- Closes the gap between a fixed foam wall and the side of a drone's removable hood, so that warm battery air can't get back to the fans.
- Datum: x from the centreline, z from the ground.
- Fixed wall: flat front face, side edge at x 227, drawing in below z 1,164 to x 220 at z 1,112, top corner rounded 40 mm at z 1,451.
- Hood's inner side: x 233.5 at z 1,148, leaning out evenly to 244.3 at z 1,396, then curving inward to the roof.
- A deck tab, 3 mm thick, stands in the gap up to z 1,144, 3 mm clear of the hood and 3 to 6 mm clear of the wall.
- The hood comes straight up and off many times; nothing may catch.
- One on each side: 20 a year.

Since the hood leaves and the wall stays, the strip has to belong to one and only touch the other. It is bonded to the hood and lies against the wall's front face, so it slides down past it when the hood is fitted.

It reaches in to x 218, which gives 9 mm of overlap, falling to 6 mm at both ends. Its outer edge follows the hood's lean and is cut 0.5 mm oversize, so it is pressed where it is bonded.

At the top, the wall's rounded corner draws away from the hood from x 203 outward, and a strip that ended at x 218 would leave a slit 4 mm wide at its tip. So it follows the shoulder's curve in to x 186, with its inner edge 9 mm inside the wall's rounded edge. The roof falls 3 mm toward the nose across the strip's thickness: the curve is cut about 1 mm oversize at the wall, and its front is pressed by up to 4 mm.

At the bottom, a strip that ended above the tab would let air pass over it. This one reaches down to z 1,142, 2 mm below the tab's top edge, so that it is still pressed there when the hood sits 1 mm high.

Air can also pass on both sides of the tab, where the strip doesn't reach. Foam there is asked of the deck's designer: behind the strip, beside the wall, 12 mm wide pieces of the same foam, stuck to the tab from the deck up to z 1,148, where the strip overlaps them by 6 mm. They are 6 mm thick toward the wall, and 3 mm thick toward the hood with the top edge bevelled and a notch for the rubber washer at the hood's screw. Until they are fitted, these two slits stay open.

Closed-cell, flame-retardant foam, 12 mm thick, is soft enough to forgive a hood that sits slightly off. Laser cut flat, one shape serves both sides when turned over.

CAD program (OpenSCAD, mm):

```openscad
// Dam cheek, lying flat: x from the centreline, y the height from the ground (the brief's z), z the thickness.

$fn = 180;

HOOD_DATUM = 1000;
HOOD_X = 230;
HOOD_FLARE = 2.5;
HOOD_SHOULDER = 52;
HOOD_WALL = 3;
DAM_X = 227;
DAM_TOP = 1451;
DAM_T = 12;
CHEEK_FOOT = 1142;
CHEEK_TOP = 1449;
CHEEK_R = HOOD_SHOULDER - HOOD_WALL;
DAM_R = 31;  // 9 inside the dam's rounded corner

function wall_x(z) = HOOD_X - HOOD_WALL + 0.5 + (z - HOOD_DATUM) * tan(HOOD_FLARE);

function arc(centre, r, from, to) =
    let (n = ceil($fn * abs(to - from) / 360))
    [for (i = [0:n]) let (a = from + (to - from) * i / n) centre + r * [cos(a), sin(a)]];

// on the hood's flared wall and round its shoulder, where it closes the gap beside the dam; its foot is pressed on the deck's tab
module dam_cheek() {
    shoulder_z = CHEEK_TOP - CHEEK_R;
    linear_extrude(DAM_T)
        polygon(concat(
            [[DAM_X - 9, CHEEK_FOOT], [wall_x(CHEEK_FOOT), CHEEK_FOOT]],
            arc([wall_x(shoulder_z) - CHEEK_R / cos(HOOD_FLARE), shoulder_z], CHEEK_R, -HOOD_FLARE, 90),
            [[DAM_X - 41, CHEEK_TOP], [DAM_X - 41, DAM_TOP - 9]],
            arc([DAM_X - 9 - DAM_R, DAM_TOP - 9 - DAM_R], DAM_R, 90, 0)
        ));
}

dam_cheek();
```
